Two beams carry a rover's digging arm ahead of its frame. Each beam ends at the frame's front tube; this part takes over its bending behind that tube, as far as the next cross tube.

- It stands between two flat upright faces, 63.5 mm apart. Both tubes are 50.8 mm high.
- A flat strap lies above and another below, each 25.4 mm wide. They join beam and part.
- The straps' 4 mm bolts stand upright on the centre line, 12, 32 and 52 mm behind the front face.
- The frame's bolt sleeves are 6 mm outside and 49.2 mm long, and go in from below.
- Bending when the bucket catches: 200 N m in the upright plane.
- Dust and damp; four a year.

Strap and tie must lie flat on this piece and on the frame alike, so it has to be 50.8 mm high. I saw it from the same kind of tube as a frame would use: 25.4 x 50.8 mm 6061-T6 with 1.6 mm walls, 63.5 mm long. It weighs about 40 g; a solid block would weigh over 200.

A bolt drawn tight across an open tube would dent it. So the lower wall has 6.1 mm holes that let the sleeves in, and the upper wall has 4.2 mm holes on which they stop.

The weakest section is at a bolt, where both walls are pierced. Its modulus is about 2,680 mm³, so 200 N m gives 75 MPa, well under what this alloy stands. Saw cuts square to the tube and a drilling jig are all it needs.

The part in build123d (millimetres):

```python
"""Beam tail. Carries a beam on from the front tube to the cross tube.
The origin is its middle; x runs to the rear and z up, so the front face lies at x = -31.75. Turned end for end, its holes lie 0.5 off."""

from build123d import *

GRID = 12.7  # hole pitch of tubes and gussets
TUBE, WIDE = 25.4, 50.8  # 1 x 1 and 1 x 2 inch scored tube
TUBE_WALL, WIDE_WALL = 1.2, 1.6
SCORE_WIDTH, SCORE_DEPTH = 1, 0.3
HOLE = 4.2
CRUSH_HOLE = 6.1
PIVOT_Z = 404
FRAME_WIDTH, FRAME_FRONT, FRAME_REAR = 660.4, -152.4, 508
SIDE_X, FRONT_Y, REAR_Y = (FRAME_WIDTH - TUBE) / 2, FRAME_FRONT + TUBE / 2, FRAME_REAR - TUBE / 2
BAY_Y = 50.8
RIB_X = 50.8
BEARER_X = 200
CORNER_RIVETS = [(GRID, 0), (3 * GRID, 0), (0, 2 * GRID), (0, 3.5 * GRID)]
TEE_RIVETS = [(0, -2 * GRID), (0, 2 * GRID), (2 * GRID, 0), (3.3 * GRID, 0)]
BEAM_FRONT = -485
DECK_BEARER_BOLTS, STRAP_ON_BEAM, STRAP_ON_TAIL = (-470, -425, -360, -315), (-225, -205, -185, -165), (-115, -95, -75)
TRAY_FRONT = 118
TRAY_RIVETS = [(s * SIDE_X, y) for s in (1, -1) for y in (270, 460)] + [(x, REAR_Y) for x in (-260, -70, 70, 260)]
RAIL_RIVET_IN = 11
RAIL_RIVETS = [(x, TRAY_FRONT + RAIL_RIVET_IN) for x in (-SIDE_X, -120, 120, SIDE_X)]
X, Y, Z = Vector(1, 0, 0), Vector(0, 1, 0), Vector(0, 0, 1)
FOOT = (Align.CENTER, Align.CENTER, Align.MIN)
BOTH = (1, -1)
SUB = Mode.SUBTRACT


def run(first, pitch, count):
    return [first + k * pitch for k in range(count)]


def point(place, p):
    """Where the point p of a placed piece lies."""
    return (place * Pos(*p)).position


def seen_from(place, p):
    """The point p in the coordinates of a placed piece."""
    return point(place.inverse(), p)


def frame(origin, x_dir=X, z_dir=Z):
    return Location(Plane(tuple(origin), x_dir=x_dir, z_dir=z_dir))


def facing(origin, way):
    return Location(Plane(tuple(origin), z_dir=way))


def rods(d, points, way, length, mode=Mode.ADD):
    with Locations(*[facing(p, way) for p in points]):
        Cylinder(d / 2, length, align=FOOT, mode=mode)


def holes(d, points, way, depth):
    rods(d, points, way, depth, SUB)


def sleeved_holes(points, way, across, wall):
    """For bolts that clamp across a tube: the wall that is entered first lets a crush tube in."""
    holes(HOLE, points, way, across)
    holes(CRUSH_HOLE, points, way, wall)


def outline(points, radius=0):
    """A polygon, counter-clockwise whichever way it is given, with rounded corners."""
    points = [tuple(p) for p in points]
    if sum(a[0] * b[1] - a[1] * b[0] for a, b in zip(points, points[1:] + points[:1])) < 0:
        points.reverse()
    with BuildSketch() as sketch:
        Polygon(*points, align=None)
        if radius:
            fillet(sketch.vertices(), radius)
    return sketch.sketch


def scored_outline(width, height):
    """The tube's outside, with a score line on every grid line of each face."""
    corners, points = [Vector(-width / 2, -height / 2), Vector(width / 2, -height / 2), Vector(width / 2, height / 2), Vector(-width / 2, height / 2)], []
    for a, b in zip(corners, corners[1:] + corners[:1]):
        along = (b - a).normalized()
        points.append(a)
        for s in run(GRID, GRID, round((b - a).length / GRID) - 1):
            points += [a + along * (s - SCORE_WIDTH / 2), a + along * s + Z.cross(along) * SCORE_DEPTH, a + along * (s + SCORE_WIDTH / 2)]
    return [(p.X, p.Y) for p in points]


def wall_of(width, height):
    return TUBE_WALL if width == height else WIDE_WALL


def tube(x0, x1, width=TUBE, height=TUBE):
    """Scored tube along x."""
    wall = wall_of(width, height)
    with BuildSketch() as section:
        add(outline(scored_outline(width, height)))
        Rectangle(width - 2 * wall, height - 2 * wall, mode=SUB)
    extrude(Plane.YZ.offset(x0) * section.sketch, x1 - x0)


CORNER_GUSSETS = [(a, b) for a in BOTH for b in (FRONT_Y, REAR_Y)]
INNER_GUSSETS, OUTER_GUSSETS = [[frame((s * x, t * BAY_Y, 0), -t * Y) for s in BOTH for t in BOTH] for x in (RIB_X, BEARER_X)]
TEE_GUSSETS = [frame((s * SIDE_X, t * BAY_Y, 0), -s * X) for s in BOTH for t in BOTH] + INNER_GUSSETS
REAR_GUSSETS = [frame((s * BEARER_X, REAR_Y, 0), -Y) for s in BOTH]
BEARER_BOLTS = (FRONT_Y, *STRAP_ON_TAIL, *sorted(t * (BAY_Y - u) for t in BOTH for u in (0, TEE_RIVETS[2][0])))  # through bearer, strap or gusset, frame and beam tie


def corner_gusset(side, y):
    """x runs along the end tube, y along the side tube."""
    along, back = -side * X, Y if y < 0 else -Y
    return frame((side * SIDE_X, y, 0), along, along.cross(back))


def frame_rivets(top):
    """The gussets' rivets on the top or the underside of the frame, in plan. The inner ribs take the gears' thrust, and are held above and below."""
    corners = [point(corner_gusset(*at), (*p, 0)) for at in CORNER_GUSSETS if top or at[1] < 0 for p in CORNER_RIVETS]
    beside_bearers = [point(place, (*p, 0)) for place in OUTER_GUSSETS + REAR_GUSSETS for p in TEE_RIVETS[:2] if top]
    return corners + beside_bearers + [point(place, (*p, 0)) for place in (TEE_GUSSETS if top else INNER_GUSSETS) for p in TEE_RIVETS]


def on_bearers(stations, z=0):
    return [Vector(s * BEARER_X, y, z) for s in BOTH for y in stations]


def frame_member(places, length):
    """An upright 1 x 2 tube about its middle, with a hole wherever a rivet or a bearer's bolt meets one of its copies."""
    def met(points):
        return sorted({round(p.X, 3) for place in places for p in (seen_from(place, at) for at in points) if abs(p.Y) < 1 and abs(p.X) < length / 2})

    tube(-length / 2, length / 2, TUBE, WIDE)
    for way, rivets in ((1, met(frame_rivets(True))), (-1, met(frame_rivets(False) + [Vector(p) for p in TRAY_RIVETS + RAIL_RIVETS]))):
        if rivets:
            holes(HOLE, [(x, 0, way * WIDE / 2) for x in rivets], -way * Z, WIDE_WALL)
    bolts = met(on_bearers((*DECK_BEARER_BOLTS, *STRAP_ON_BEAM, *BEARER_BOLTS, REAR_Y)))
    if bolts:
        sleeved_holes([(x, 0, -WIDE / 2) for x in bolts], Z, WIDE, WIDE_WALL)


BEAM_MIDDLE = (FRAME_FRONT + BEAM_FRONT) / 2
BEAMS, BEAM_TAILS = [[frame((s * BEARER_X, y, PIVOT_Z), Y) for s in BOTH] for y in (BEAM_MIDDLE, (FRONT_Y - BAY_Y) / 2)]

with BuildPart() as tail:
    frame_member(BEAM_TAILS, -BAY_Y - FRONT_Y - TUBE)

result = tail.part
```
